Front panel of a mains-fed docking station; it presents contacts, fill spout and drain to a robot that reverses up. 1,500 a year.

Datum: cover's front face (x toward the robot), centreline (y robot's right), floor (z), in mm.

- Cover: 1.5 mm steel, window 286 × 548, radius 28, from z 150. M4 weld studs behind it, each with a flange 5.5 mm wide and 0.8 mm high at its foot: y ±155, z 190, 424, 658.
- Docked robot: charging pads y ±45, z 400, and drain flange y 60, z 268, all at x 81; fill socket y −73, z 268. Its tail reaches x 17 up to z 176.
- Contacts: 20 mm bodies, flanges 36 behind the pads, screws 20 above and below.
- Drain bellows: pushed into a 31 mm bore, seat 23 from the flange. Behind it a 25 mm hose.
- Spout grommet: 22 mm hole in a 3 mm wall, front at x 36.
- The robot's camera needs a raised mark near z 670.
- Flame rating V-0.

Because the robot's tail sticks out below its ports, a flat panel would stay 80 mm short of them. The panel therefore grows a nose, 216 × 222 mm, whose face is at x 58. It starts at z 223, above the tail.

Nose, ports and frame are one injection moulding in ABS V0, which meets the flame rating. Walls are about 3 mm, and the nose has 3 degrees of draft. Its edges are rounded inside and out, so the wall stays even round the bends.

The rim lies behind the steel cover on its six studs. Its 7 mm holes leave 0.75 mm round the studs' flanges. With 5.8 mm holes it might not seat: they would leave 0.15 mm, and a change of only 0.1% in the moulding's shrinkage moves the outer holes 0.23 mm from the middle ones. The middle fills the window with 0.4 mm to spare and stands 1 mm proud.

Each port has its own depth. The bellows sits in the nose's face, with a hose tail moulded on behind. The spout's grommet sits at the bottom of a cup 22 mm deep, which leaves the spout length to swivel. Bosses inside the nose set the contacts 13 mm behind its face. A small raised block serves as the camera's mark.

CAD program (CadQuery, mm):

```python
"""Dock panel. Here x runs from the robot into the station, and the cover's front face is at 294: the brief's x is 294 minus this one. y and z are the brief's."""

import math
import cadquery as cq

WALL = 3
ROOT_R = WALL / 2  # in the inside corners of the mouldings
PORT_Y, FILL_Y, PORT_Z, CONTACT_Y, CONTACT_Z = 60, -73, 268, 45, 400
HOSE_BORE = 25
STATION_X = 294
STATION_T = 1.5
DOCK_Y = 143
DOCK_LOW = 150
DOCK_TOP = 698
NOSE_X = 236
CUP_X = NOSE_X + 22
PIVOT_HOLE = 22
DOCK_STUDS = [(s * 155, z) for s in (-1, 1) for z in (DOCK_LOW + 40, (DOCK_LOW + DOCK_TOP) / 2, DOCK_TOP - 40)]
BOSS_D, PILOT_D = 8.4, 3.2  # for ST3.9 thread-forming screws


def box(z0, z1, width, r):
    """A rounded rectangle about y = 0: its middle height, width, height and corner radius."""
    return (z0 + z1) / 2, width, z1 - z0, r


def slab(outline, a, b, draft=0, inset=0):
    """An outline, drawn in by the inset, extruded from x = a to b; with draft (degrees) it narrows toward b."""
    z, width, height, r = outline

    def section(by):
        return cq.Sketch().rect(width - 2 * by, height - 2 * by).vertices().fillet(r - by)

    plane = cq.Workplane("YZ", origin=(a, 0, z))
    if draft:
        end = section(inset + abs(b - a) * math.tan(math.radians(draft)))
        return plane.placeSketch(section(inset), end.moved(cq.Location(cq.Vector(0, 0, b - a)))).loft(ruled=True)
    return plane.placeSketch(section(inset)).extrude(b - a)


def pins(places, d, a, b, draft=0):
    """Cylinders from x = a to b; with draft they narrow toward b."""
    plane = cq.Workplane("YZ", origin=(a, 0, 0)).pushPoints(places)
    if draft:
        height = abs(b - a)
        cone = cq.Solid.makeCone(
            d / 2,
            d / 2 - height * math.tan(math.radians(draft)),
            height,
            cq.Vector(0, 0, 0),
            cq.Vector(0, 0, math.copysign(1, b - a)),
        )
        return plane.eachpoint(lambda loc: cone.moved(loc), useLocalCoordinates=True)
    return plane.circle(d / 2).extrude(b - a)


def on_nose(x):
    """Selects the nose's edges that lie in the plane at x."""
    return cq.selectors.BoxSelector(
        (x - 0.01, -110, PORT_Z - 50), (x + 0.01, 110, CONTACT_Z + 50), boundingbox=True
    )


FACE_X = STATION_X + STATION_T
DOCK_WINDOW = box(DOCK_LOW, DOCK_TOP, 2 * DOCK_Y, 28)
BEACON = box(663, 677, 22, 4)
PLUNGER_EARS = [(s * CONTACT_Y, CONTACT_Z + dz) for s in (-1, 1) for dz in (-20, 20)]

face, nose = STATION_X - 1, box(PORT_Z - 45, CONTACT_Z + 45, 216, 20)

panel = (
    slab(box(DOCK_LOW - 9, DOCK_TOP + 10, 328, 20), FACE_X, FACE_X + WALL)
    .union(slab(DOCK_WINDOW, FACE_X, face, inset=0.4))
    .cut(slab(DOCK_WINDOW, FACE_X + WALL, face + WALL, inset=3.4))
    .cut(pins(DOCK_STUDS, 7, FACE_X, FACE_X + WALL))  # clear the studs' 5.5 mm flanges, whatever the moulding shrinks
    .union(slab(BEACON, face, face - 5, 15))  # the mark that the rear camera steers by
    .cut(slab(BEACON, face + WALL, face + WALL - 5, 5, inset=2.3))
)

# the nose with contacts, spout and drain receiver
panel = (
    panel.union(slab(nose, face, NOSE_X, 3))
    .cut(slab(nose, face + WALL, NOSE_X + WALL, 3, inset=WALL - 0.15))
    .edges(on_nose(face) + on_nose(NOSE_X + WALL))
    .fillet(ROOT_R)
    .edges(on_nose(face + WALL) + on_nose(NOSE_X))
    .fillet(ROOT_R + WALL)
)
panel = (
    panel.union(pins([(PORT_Y, PORT_Z)], 36, NOSE_X + WALL, NOSE_X + 15, 1))
    .union(pins([(PORT_Y, PORT_Z)], HOSE_BORE + 0.5, NOSE_X + 15, NOSE_X + 45, 0.6))
    .cut(pins([(PORT_Y, PORT_Z)], 31, NOSE_X, NOSE_X + 12.5, 0.6))
    .cut(pins([(PORT_Y, PORT_Z)], HOSE_BORE - 4.4, NOSE_X + 12.5, NOSE_X + 45, 0.6))
    .union(pins([(FILL_Y, PORT_Z)], 42, NOSE_X + WALL, CUP_X + WALL, 2))
    .edges(on_nose(NOSE_X + WALL))
    .filter(lambda e: e.geomType() == "CIRCLE" and e.radius() > 17)
    .fillet(ROOT_R)
)
panel = (
    panel.cut(pins([(FILL_Y, PORT_Z)], 36, NOSE_X, CUP_X, 2))
    .cut(pins([(FILL_Y, PORT_Z)], PIVOT_HOLE, CUP_X, CUP_X + WALL))
    .cut(pins([(-CONTACT_Y, CONTACT_Z), (CONTACT_Y, CONTACT_Z)], 21, NOSE_X, NOSE_X + WALL))
)

# screw bosses from their seat into the nose's wall, cored down to it
panel = panel.union(pins(PLUNGER_EARS, BOSS_D, NOSE_X + 13, NOSE_X + WALL - 1.4, -0.8)).cut(
    pins(PLUNGER_EARS, PILOT_D, NOSE_X + 13, NOSE_X + WALL - 0.3, 0.55)
)

result = panel
```
